Needed 2,000 times a year, this is the deck of a racing quadcopter: boards stand on it and the arms are clamped beneath it. Measured from its centre, with y toward the tail, it takes six M3 press nuts from above at (±10.25, ±26) and (0, ±26) mm, with a 5.6 mm flange and a seat of 4.22 to 4.30 mm, each pulled down with 1,670 N, and four M3 countersunk screws from below at (±10, ±10), whose 6 mm heads may stand 0.3 mm proud. Two ribs below it have tabs 2 mm thick and 2 mm high at x = ±10.25, 9 mm long at y = 0 and 2.5 mm long at y = ±17.7, which must hold without glue or rattle, and the battery lead is tied down behind the rear nuts with a 2.5 mm cable tie.

Clamping, board and rib loads run in several directions, so I choose 2 mm quasi-isotropic carbon, routed from both faces.

The nut seats are 4.25 mm. Their lead-in is only 0.2 mm, because it takes bearing area from the flange: the ring between 4.65 and 5.6 mm has 7.6 mm², so 1,670 N presses on it with about 220 MPa. A larger lead-in would raise that quickly.

The rib slots are 0.04 mm shorter than their tabs, which grips them lengthwise, and 2.05 mm wide, which leaves the thin direction free. Their corners are relieved, since a round cutter can't leave a square one, and the lower face has lead-ins.

The board screws are sunk 1.3 mm from below, leaving 0.7 mm of plate under the cone and the rim 0.2 mm proud. At the rear a round tail of 11.4 mm radius carries two slots, 2 x 3.6 mm, for the cable tie.

The part in CadQuery (millimetres):

```python
"""Middle plate. Carries the press nuts and the stack screws; the battery lead is tied to its tail."""

import math
import cadquery as cq

PLATE_T = 2
EDGE_CHAMFER = 0.5
LEAD_IN = 0.3  # on the slots for the ribs' tabs
POST_X, POST_Y = 10.25, 26  # arm screws and standoffs; the centre screws lie between them
STACK_PITCH = 20  # standard 20 x 20 board pattern, M3
M3_CLEAR = 3.4
HEAD_D = 6
PRESS_SEAT_D = 4.25
PRESS_SEAT_LEAD = 0.2  # small, to leave the flange its bearing; the nut's shank has the full lead-in
WEB_X = POST_X
END_TAB_Y, END_TAB_L, MID_TAB_L = 17.7, 2.5, 9
END_TABS, MID_TAB = [(-END_TAB_Y, END_TAB_L), (END_TAB_Y, END_TAB_L)], (0, MID_TAB_L)  # place and length
UPPER_TABS = [*END_TABS, MID_TAB]
TAB_T = 2
TAB_GRIP, TAB_SIDE_PLAY = 0.04, 0.05  # the upper tabs are pressed in lengthwise, so that the stiffeners can't rattle
RELIEF_R = 0.5  # the slots' corners are relieved for square tabs
END_Y = 30.7  # the nose edge between the ears, flush with the arms' ends; the tail runs on past it
WAIST_HALF, EAR_R = 14.3, 6.3
WAIST_BLEND_R, END_BLEND_R = 25, 6
TAIL_R, TAIL_BLEND_R = 11.4, 20
CENTRE_HOLE_D = 9
VENT_CORNERS = [(0, 15.2), (4, 21), (-4, 21)]
VENT_R = 0.8
TIE_X, TIE_W = 3, 2  # slots for cable ties
TAIL_TIE_Y, TAIL_TIE_L = 33.4, 3.6
CORNERS = [(1, -1), (1, 1), (-1, 1), (-1, -1)]  # front right, rear right, rear left, front left
POSTS = [(i * POST_X, j * POST_Y) for i, j in CORNERS]
CENTRES = [(0, -POST_Y), (0, POST_Y)]
STACK = [(i * STACK_PITCH / 2, j * STACK_PITCH / 2) for i, j in CORNERS]
UPPER_SLOTS = [(y, (TAB_T + TAB_SIDE_PLAY, length - TAB_GRIP)) for y, length in UPPER_TABS]  # place, width and length
RELIEF_INSET = RELIEF_R / math.sqrt(2)  # a relief reaches just into its corner


def toward(start, end, distance):
    """The point at a distance from the start, on the way to the end."""
    t = distance / math.dist(start, end)
    return start[0] + t * (end[0] - start[0]), start[1] + t * (end[1] - start[1])


def body_outline():
    """The plate's outline: a waist, an ear at each arm screw, and a tail."""
    front_ear, rear_ear, tail = (POST_X, -POST_Y), (POST_X, POST_Y), (0, POST_Y)

    # centres of the blends on the right side
    nose_y = -(END_Y + END_BLEND_R)
    nose_x = POST_X - math.sqrt((EAR_R + END_BLEND_R) ** 2 - (nose_y + POST_Y) ** 2)
    waist_x = WAIST_HALF + WAIST_BLEND_R
    waist_y = POST_Y - math.sqrt((EAR_R + WAIST_BLEND_R) ** 2 - (waist_x - POST_X) ** 2)
    tail_reach, ear_reach = TAIL_R + TAIL_BLEND_R, EAR_R + TAIL_BLEND_R
    tail_x = (POST_X**2 + tail_reach**2 - ear_reach**2) / (2 * POST_X)
    tail_y = POST_Y + math.sqrt(tail_reach**2 - tail_x**2)

    # ends of the lines and arcs, from the nose to the tail
    right = [
        (nose_x, -END_Y),
        toward(front_ear, (nose_x, nose_y), EAR_R),
        toward(front_ear, (waist_x, -waist_y), EAR_R),
        (WAIST_HALF, -waist_y),
        (WAIST_HALF, waist_y),
        toward(rear_ear, (waist_x, waist_y), EAR_R),
        toward(rear_ear, (tail_x, tail_y), EAR_R),
        toward(tail, (tail_x, tail_y), TAIL_R),
    ]
    left = [(-x, y) for x, y in reversed(right)]

    outline = cq.Workplane("XY").moveTo(*left[-1])
    for first, *others in (right[:4], right[4:] + left[:4], left[4:]):  # each a straight edge, then tangent arcs
        outline = outline.lineTo(*first)
        for point in others:
            outline = outline.tangentArcPoint(point, relative=False)
    return outline.close()


def body_windows():
    """The plate's round opening and its two vents."""
    vent = cq.Workplane("XY").polyline(VENT_CORNERS).close().extrude(PLATE_T).edges("|Z").fillet(VENT_R)
    return (
        cq.Workplane("XY")
        .circle(CENTRE_HOLE_D / 2)
        .extrude(PLATE_T)
        .union(vent)
        .union(vent.rotate((0, 0, 0), (0, 0, 1), 180))
    )


def flare(width, length, radius, lead):
    """The lead-in to a rounded opening in the face z = 0: it closes upward at 45 degrees."""
    return (
        cq.Workplane("XY")
        .box(width + 2 * lead, length + 2 * lead, 2 * lead)
        .edges("|Z")
        .fillet(radius + lead)
        .faces(">Z")
        .edges()
        .chamfer(lead)
    )


def tab_slot(width, length):
    """A slot for a square tab, with relieved corners and a lead-in."""
    x, y = width / 2, length / 2
    bite = 2 * RELIEF_INSET  # what a relief takes of each side
    return (
        cq.Workplane("XY")
        .moveTo(-x + bite, -y)
        .lineTo(x - bite, -y)
        .threePointArc((x, -y), (x, -y + bite))
        .lineTo(x, y - bite)
        .threePointArc((x, y), (x - bite, y))
        .lineTo(-x + bite, y)
        .threePointArc((-x, y), (-x, y - bite))
        .lineTo(-x, -y + bite)
        .threePointArc((-x, -y), (-x + bite, -y))
        .close()
        .extrude(PLATE_T)
        .union(flare(width, length, LEAD_IN, LEAD_IN))
    )


def tie_slots(y, length):
    """A pair of slots for a cable tie."""
    return cq.Workplane("XY").pushPoints([(-TIE_X, y), (TIE_X, y)]).slot2D(length, TIE_W, 90).extrude(PLATE_T)


plate = body_outline().extrude(PLATE_T).faces("|Z").edges().chamfer(EDGE_CHAMFER)
plate = plate.cut(body_windows()).cut(tie_slots(TAIL_TIE_Y, TAIL_TIE_L))

for y, (width, length) in UPPER_SLOTS:
    for x in (-WEB_X, WEB_X):
        plate = plate.cut(tab_slot(width, length).translate((x, y, 0)))

plate = (
    plate.faces(">Z")
    .workplane(origin=(0, 0, PLATE_T))
    .pushPoints(POSTS + CENTRES)
    .cskHole(PRESS_SEAT_D, PRESS_SEAT_D + 2 * PRESS_SEAT_LEAD, 90)
)
plate = (
    plate.faces("<Z")
    .workplane(origin=(0, 0, 0))
    .pushPoints(STACK)
    .cskHole(M3_CLEAR, HEAD_D, 90)  # heads sunk over the stiffeners
)

result = plate
```
